Inside each wheel drive, one gear links the motor's pinion to the wheel's gear. Please design that middle gear.

All gears are module 5 with a 20° pressure angle. The pinion has 17 teeth and stands 120 mm away; the wheel gear has 52 and stands 207.5 mm away, directly opposite. Measured from the floor of the housing's pocket, the pinion's teeth run from 2 to 44 mm and the wheel gear's from 4 to 42 mm. The cover is at 49 mm, and the pocket is 176 mm in diameter. The gear turns on a double-row ball bearing, 40 x 90 x 36.5 mm, which starts 6 mm above the floor; its inner ring is held on a fixed pin. Each mesh carries 9.3 kN rated and twice that for seconds, in both directions, at about 24 rpm in grease. We build 192 drives a year.

The centre distances leave one answer: 2 x 120/5 - 17 = 31 teeth, and the wheel side agrees. The tip diameter is 165 mm, which leaves 5.5 mm to the pocket wall.

Each tooth is loaded on one flank by the pinion and on the other by the wheel gear, so its root bends both ways every turn. At peak, 18.6 kN / (38 x 5) is 98 MPa, or roughly 390 MPa at the root with a shape factor of 4. That calls for case-hardened 16MnCr5, which also gives hard flanks over a tough core. The face is 40 mm, from 3 to 43 mm, so it covers the wheel gear with 1 mm to spare at each side.

The bearing is pressed into a ground 89.98 mm seat against a lip 3 mm thick with an 80 mm opening, so the lip locates it. The blank is turned from hollow bar and hobbed; the bore is ground after hardening to remove distortion.

The model, in CadQuery:

```python
"""Idler. z = 0 is its lower face, 3 mm above the floor of the pocket; z points to the cover."""

from math import acos, atan2, cos, degrees, hypot, pi, radians, sin, tan
import cadquery as cq


def polar(r, angle):
    return r * cos(radians(angle)), r * sin(radians(angle))


MODULE, BACKLASH, PRESSURE_ANGLE = 5, 0.25, 20
BEARING_PRESS = 0.04
IDLER_TEETH = 31
IDLER_FACE = 40
IDLER_LIP = (80, 3)
IDLER_BEARING = (40, 90, 36.5)


def gear_outline(teeth, steps=6):
    """Involute spur teeth with the roots that a hob leaves, the first on +x."""
    pitch, deep, slope = MODULE * teeth / 2, 1.25 * MODULE, radians(PRESSURE_ANGLE)
    base, tip, root, corner = pitch * cos(slope), pitch + MODULE, pitch - deep, 0.2 * MODULE
    thick = pi * MODULE / 2 - BACKLASH
    land = (pi * MODULE - thick) / 2 - deep * tan(slope) - corner * tan(pi / 4 - slope / 2)

    def involute(r):
        roll = acos(base / r)
        return r, degrees(thick / (2 * pitch) + tan(slope) - slope - tan(roll) + roll)

    def trochoid(lean):
        down = deep - corner * (1 - cos(lean))
        aside = down * tan(lean)
        return hypot(pitch - down, aside), degrees(pi / teeth - atan2(aside, pitch - down) + (aside - land - corner * sin(lean)) / pitch)

    foot = [trochoid((pi / 2 - slope) * (k / steps) ** 0.7) for k in range(steps + 1)]
    flank = [foot[-1], *[involute(foot[-1][0] + (tip - foot[-1][0]) * (k / steps) ** 1.5) for k in range(1, steps + 1)]]

    outline = cq.Workplane("XY").moveTo(*polar(root, -foot[0][1]))
    for k in range(teeth):
        a = 360 * k / teeth
        outline = (
            outline
            .spline([polar(r, a - half) for r, half in foot])
            .spline([polar(r, a - half) for r, half in flank])
            .threePointArc(polar(tip, a), polar(tip, a + flank[-1][1]))
            .spline([polar(r, a + half) for r, half in reversed(flank)])
            .spline([polar(r, a + half) for r, half in reversed(foot)])
            .threePointArc(polar(root, a + 180 / teeth), polar(root, a + 360 / teeth - foot[0][1]))
        )
    return outline.close()


IDLER_SEAT = IDLER_BEARING[1] - BEARING_PRESS / 2  # M6, which leaves the balls their play

gear = (
    gear_outline(IDLER_TEETH)
    .extrude(IDLER_FACE)
    .faces(">Z").workplane(origin=(0, 0, 0))
    .cboreHole(IDLER_LIP[0], IDLER_SEAT, IDLER_FACE - IDLER_LIP[1])
    .faces(">Z").edges(cq.selectors.RadiusNthSelector(0))
    .chamfer(1)
)

result = gear
```
